- Job: carry one end of a grinding machine's long belt beam from a lifting saddle, reaching inward behind the beam.
- Datum: the inboard face of the saddle's flange plate, 260 wide and 200 high, and the plate's centre.
- Flange bolts: M12 with 18 mm heads on the inboard face, 113 mm either side of centre. They must stay reachable with a key.
- Beam connection: a cross tube 240 wide and 140 high meets the front face, 607 to 847 mm from the datum, on the same centre height.
- Load at the cross tube: 4.7 kN down, acting about 0.45 m in front of the centre, so 2.1 kN m of twist.
- The belts run 0.5 to 0.65 m in front and should move well under 1 mm.
- Indoors, grinding dust. 12 a year.

Twist decides this part, so it has to be a closed section. An open channel of similar weight would twist hundreds of times more.

I take 180 x 180 x 8 square tube in S235. Its sides end 90 mm from centre and the bolt heads begin at 104, which leaves 14 mm for the weld and a key. The length is 862 mm, 15 mm past the cross tube, so that joint can be welded all round.

At 727 mm from the flange, 4.7 kN gives 3.4 kN m and 11 MPa. Bending there is about 0.1 mm. The twist is about 0.0005 rad, or 0.3 mm at the belts. Stress would allow a thinner tube; stiffness is what the wall buys.

The part is sawn square and needs no holes. It is welded to flange and cross tube, then painted with the beam.

The part in CadQuery (millimetres):

```python
"""Left beam stub. The origin is the middle of the tube: the flange's face lies at x = -431, and the cross tube meets the side on -y."""

import cadquery as cq

COL_X = 3340
COL_W = 120
FACE_X = COL_X - COL_W / 2
SADDLE_T = 20
GUIDE_PAD_H = 30
BLOCK_H = 55
SADDLE_OFF = GUIDE_PAD_H + BLOCK_H  # from the column to the saddle
REAR_S = 180
JOINT_T = 20
SHIM_T = 3  # chosen at assembly, to take up the welded beam's length and to line up the ball screws
REAR_X = (2290, FACE_X - SADDLE_OFF - SADDLE_T - SHIM_T - JOINT_T)


def box_section(w, h, wall, length):
    """Rectangular tube, EN 10210: outer corners of 1.5 walls."""
    outer = cq.Workplane("XY").box(length, w, h).edges("|X").fillet(1.5 * wall)
    inner = cq.Workplane("XY").box(length, w - 2 * wall, h - 2 * wall).edges("|X").fillet(0.5 * wall)
    return outer.cut(inner)


w = REAR_S
h = REAR_S
wall = 8
length = REAR_X[1] - REAR_X[0]

result = box_section(w, h, wall, length)
```
